An upright carries the lift of a pallet magazine. It is welded to a 20 mm steel bed, which reaches 120 mm behind the plane of the lift's rails. Measured from the bed's top and the upright's centre line, two profile rails 34 mm wide and 560 mm long stand 100 mm to either side, with their middles 782.5 mm up. Each is tapped M8 from its back at seven places, 80 mm apart. A separate jack takes the weight, so the rails pass on only a tilting couple of about 2.8 kNm toward the pallets. The hall is dry, and 40 are needed a year.

The couple bends the upright forward, and the rails need a flat face with room behind it for a hex key. A channel gives both: its 300 mm web carries the rails, and its flanges point back, so the fourteen screws go in from the open side. A closed tube would need access holes.

The section is 300 × 100 × 10 mm in S235, which welds to the bed without preheating. It is sawn to 1,220 mm and drilled 9 mm for the M8 screws; the clearance lets the rails be set parallel before they are tightened. Its depth of 100 mm stays on the bed.

At a row of holes the section modulus is about 52,700 mm³, so 2.8 kNm gives 53 MPa at the flange tips. That is low for S235, but here stiffness matters more than strength, since any lean is magnified out at the pallets.

The part in build123d (millimetres):

```python
"""Magazine column, drawn lying down: X leads up from the bed's top, Y across from the centre line, and the rails lie on z = 0."""

from collections import namedtuple
from build123d import *

def corners(x, y):
    return [(x, y), (-x, y), (-x, -y), (x, -y)]


CLEAR = {3: 3.4, 4: 4.5, 5: 5.5, 6: 6.6, 8: 9, 10: 11, 12: 13.5, 16: 17.5, 20: 22, 24: 26}  # ISO 273 medium
Rail = namedtuple("Rail", "width height car_w car_h car_l travel holes m car_holes car_m cars", defaults=[(0,)])  # cars: the places of its carriages
LIFT_RAIL = Rail(34, 29, 70, 48, 138, 250, [(80 * k, 0) for k in range(-3, 4)], 8, corners(36, 25), 8, (-80, 80))  # twelve pallets put 8 kN on each carriage, against 90 kN static
Ram = namedtuple("Ram", "side length bore rod stroke out reach thread", defaults=[10])
LIFT_RAM = Ram(136, 330, 50, 32, 250, 10, 75)
YOKE = 120
YOKE_Z = (615, 1000)
COLUMN_H = 1220
LIFT_T = 20
OUTRIGGER_Z = (40, 180)
BED_Z = OUTRIGGER_Z[1] + LIFT_T
ADD = Mode.ADD
CUT = Mode.SUBTRACT
ORIGIN = [(0, 0)]


def block(x0, x1, y0, y1, z0, z1, mode=ADD):
    with Locations(((x0 + x1) / 2, (y0 + y1) / 2, (z0 + z1) / 2)):
        Box(abs(x1 - x0), abs(y1 - y0), abs(z1 - z0), mode=mode)


def boss(d, z0, z1, at=ORIGIN, on=Plane.XY, mode=ADD):
    with Locations(*[on.location * Pos(x, y, (z0 + z1) / 2) for x, y in at]):
        Cylinder(d / 2, abs(z1 - z0), mode=mode)


def bore(d, z0, z1, at=ORIGIN, on=Plane.XY):
    boss(d, z0, z1, at, on, CUT)


def channel(w, h, wall, length):
    """Along X from 0, its back at z = 0, open toward +Z."""
    with BuildPart() as part:
        block(0, length, -w / 2, w / 2, 0, h)
        block(0, length, wall - w / 2, w / 2 - wall, wall, h, CUT)
    return part.part


def lift_middle():
    return (YOKE_Z[0] + YOKE_Z[1] + YOKE) / 2


middle = lift_middle() - LIFT_RAM.out + LIFT_RAIL.travel / 2 - BED_Z
with BuildPart() as part:
    add(channel(300, 100, 10, COLUMN_H))
    bore(CLEAR[8], 0, 10, [(middle + x, y) for x, _ in LIFT_RAIL.holes for y in (-100, 100)])

result = part.part
```
